- Carries a robot's front camera, whose lens hits the floor first in a fall. It must slide back, then return to the same aim.
- Datum: slide floor z = 0, mid-plane x = 0, front stop y = 0, y to the rear.
- Guide: slot 24.6 mm wide and 3.3 mm high; above it two lips leave 18.6 mm open, up to z = 5.5.
- Camera: 32 mm square board on four feet, M2 holes 28 mm apart. Its axis passes y = -8, z = 23.6 and points 25° down.
- Spring: 16 mm outside, axis z = 23.5, from a plate at y = 23 forward to y = -2. It pushes with 8 N, and with 20 N after the full 16 mm of travel, where the bracket must stop on that plate.
- Room: 40 mm between side walls. Below z = 7.5 the plate at y = 23 is open over this whole width, so that the foot can run through.
- Load: the spring, and blows on the lens.
- Four a year.

A tilted plate, a sliding foot and a spring cup in one light piece would take several set-ups to mill. Printed PA12 gives the shape directly, slides well on aluminium and yields a little under a blow.

The foot is 24 mm wide, 22 mm long and 3 mm thick, with 0.3 mm of play to each side and above. Its front edge rests on the stop, so the spring always returns the camera to one position. An 18 mm stem rises between the lips.

The camera plate is 34 mm square and 3 mm thick. The spring's cup stands right behind it, in line with the camera's centre. There the spring pushes 20 mm above the foot, so it tips the bracket forward until the foot's rear edge meets the lips: 0.3 mm in 22 mm, which turns the camera 0.8° further down. It does so each time, so the aim still repeats. Floor and lips each press on the foot with about the spring's own force, so it would jam only from a friction coefficient of about 0.5; PA12 on aluminium has some 0.3. The cup's bore is 17 mm for the 16 mm spring, with walls of 1.75 mm.

The cup's rear edge lies at y = 7. It meets the plate at y = 23 after exactly 16 mm, so the cup is the end stop and the spring is never crushed solid.

The model, in CadQuery:

```python
"""Nose bracket. Tilts the front camera down. The lens lands first in a fall on the face, so the bracket slides back against a spring, which then returns it to its stop and its aim.
Drawn where it sits in the robot: the slide floor is at z = 167.5 and the front stop at y = -19"""

import math
import cadquery as cq

CLEAR = {2: 2.4, 2.5: 2.9, 3: 3.4}
SHEET = 1.5
NECK_TOP = 166
CAMERA = 32
CAMERA_PITCH = 28
CAMERA_HOLES = [(a * CAMERA_PITCH / 2, b * CAMERA_PITCH / 2) for a in (-1, 1) for b in (-1, 1)]
NOSE_TILT = 25
NOSE_ROOT_Y = -16
NOSE_UP = 26
NOSE_WALL = 3
NOSE_TRAVEL = 16
NOSE_FOOT = 12
NOSE_FOOT_Y = (-19, 3)
NOSE_STEM = 9
GUIDE_H = 5.5
SPRING_D = 16
SPRING_FITTED = 25
SPRING_Z = 191
HEAD_REAR = 4
NOSE_ROOT = cq.Vector(0, NOSE_ROOT_Y, NECK_TOP + SHEET)
NOSE_RISE = cq.Vector(0, -math.sin(math.radians(NOSE_TILT)), math.cos(math.radians(NOSE_TILT)))
NOSE = cq.Plane(NOSE_ROOT + NOSE_RISE * NOSE_UP, xDir=(1, 0, 0), normal=cq.Vector(1, 0, 0).cross(NOSE_RISE))  # on the nose bracket, looking along the lens
SPRING_AXIS = cq.Plane((0, HEAD_REAR, SPRING_Z), xDir=(1, 0, 0), normal=(0, -1, 0))  # on the plate that the spring bears on, looking forward


def on_plate(up):
    return NOSE.toWorldCoords((0, up, -NOSE_WALL / 2)).toTuple()[1:]


low, (front, rear), cup = NOSE_ROOT.z, NOSE_FOOT_Y, HEAD_REAR - NOSE_TRAVEL
stem = [(front + 2, low), (rear, low), (rear, low + NOSE_WALL), (cup, low + GUIDE_H + 1.5), (cup, SPRING_Z), on_plate(0), on_plate(-CAMERA / 2 - 1)]

spring_cup = (
    cq.Workplane("XZ", origin=(0, cup, SPRING_Z))
    .circle((SPRING_D + 4.5) / 2)
    .extrude(22)
    .cut(cq.Workplane(NOSE).rect(2 * CAMERA, 2 * CAMERA).extrude(CAMERA))
)
foot = (
    cq.Workplane("XY", origin=(0, (front + rear) / 2, low))
    .rect(2 * NOSE_FOOT, rear - front)
    .extrude(NOSE_WALL)
    .edges("|Z")
    .fillet(2.5)
)
plate = (
    cq.Workplane(NOSE)
    .placeSketch(
        cq.Sketch()
        .rect(CAMERA + 2, CAMERA + 2)
        .vertices()
        .fillet(2)
        .reset()
        .push(CAMERA_HOLES)
        .circle(CLEAR[2] / 2, mode="s")
    )
    .extrude(-NOSE_WALL)
)
bracket = (
    spring_cup
    .union(foot)
    .union(cq.Workplane("YZ").polyline(stem).close().extrude(NOSE_STEM, both=True))
    .union(plate)
    .cut(cq.Workplane(SPRING_AXIS).circle((SPRING_D + 1) / 2).extrude(SPRING_FITTED))
)

result = bracket
```
